Rear wall of a manipulator's gear case, which also joins the case to two lifting posts. The tong shaft's axis is the datum. Around it a 270 mm bearing housing stands on the rear face, and a 220 mm cartridge slides through the wall. A 60 mm idler axle sits 300 mm higher. At 472.5 mm sits a hydraulic motor with an 82.55 mm pilot and two M12 screws, 53.2 mm to each side, reaching 27 mm in. The case is 430 mm wide at its lower end, 145 mm below the datum, and 262 wide at its upper end, 555 above. The posts' inner faces are 275 mm to each side. Two springs, 86 mm across, run past at 229 mm to each side and 130 up. The housing pushes up with about 55 kN and, in a collision, rearward with 160 kN, which the springs bring in 130 mm above the datum. Six a year.

One plate does both jobs here: it locates the gear train and carries the shaft's loads to the posts. It is flame-cut from 30 mm S355, which gives the motor's screws their 27 mm of thread.

The sides taper from 430 to 262 mm with the case. Wings reach the posts from 70 below to 60 above the datum, and again from 340 to 470. The gap between them lets the springs through, 27 mm above the lower wing and 4 mm beside the case.

The shaft hole is 224 mm, 2 mm clear of the cartridge all round. The seats are bored in line with the front wall after welding, so the gears mesh parallel.

Shear round the housing is 160,000 / (π × 270 × 30) = 6 MPa on average. The blow comes in 130 mm above the shaft's axis, and its moment of 160,000 × 130 = 20,800,000 Nmm adds up to 20,800,000 / (π × 135² × 30) = 12 MPa. The top of the joint so sees about 18 MPa, which is still little for S355. The wall's bending under that blow is to be tested, with the push at that height.

The model, in CadQuery:

```python
"""Rear wall, lying on its rear face: the heights, named Z, run along Y from the shaft's axis."""

import cadquery as cq

PINION_TEETH = 17
SAE_PILOT = 82.55
SAE_BOLTS = [(0, -53.2), (0, 53.2)]
LINK_PIN = 60
POST_X = (275, 350)
WALL_T = 30
CASE_Z = (-145, 555)
CASE_X = (215, 131)
REAR_WINGS = ((-70, 60), (340, 470))
MODULE = 5
WHEEL_TEETH = 68
IDLER_TEETH = 52
IDLER_Z = MODULE * (WHEEL_TEETH + IDLER_TEETH) / 2
PINION_Z = IDLER_Z + MODULE * (IDLER_TEETH + PINION_TEETH) / 2
CARTRIDGE_D = 220


def mirrored(half):
    """The corners of an outline that is symmetric about x = 0."""
    return [*half, *[(-x, y) for x, y in half[::-1]]]


def case_half_width(z):
    return CASE_X[0] + (CASE_X[1] - CASE_X[0]) * (z - CASE_Z[0]) / (CASE_Z[1] - CASE_Z[0])


def wall_outline(wings):
    """A wall of the gear case, with the wings that reach the posts."""
    half = [(CASE_X[0], CASE_Z[0])]
    for z0, z1 in wings:
        half += [(case_half_width(z0), z0), (POST_X[0], z0), (POST_X[0], z1), (case_half_width(z1), z1)]
    return mirrored([*half, (CASE_X[1], CASE_Z[1])])


# the corners where the wings meet the case
wing_roots = cq.selectors.BoxSelector(
    (-POST_X[0] + 1, CASE_Z[0] + 1, -1),
    (POST_X[0] - 1, CASE_Z[1] - 1, WALL_T + 1),
)

wall = (
    cq.Workplane("XY")
    .polyline(wall_outline(REAR_WINGS))
    .close()
    .extrude(WALL_T)
    .edges("|Z")
    .edges(wing_roots)
    .fillet(10)
    .faces(">Z")
    .workplane(origin=(0, 0, 0))
    .pushPoints([(0, 0)])
    .hole(CARTRIDGE_D + 4)
    .pushPoints([(0, IDLER_Z)])
    .hole(LINK_PIN)
    .pushPoints([(0, PINION_Z)])
    .hole(SAE_PILOT)
    .pushPoints([(y, PINION_Z) for _, y in SAE_BOLTS])
    .hole(12)
)

result = wall
```
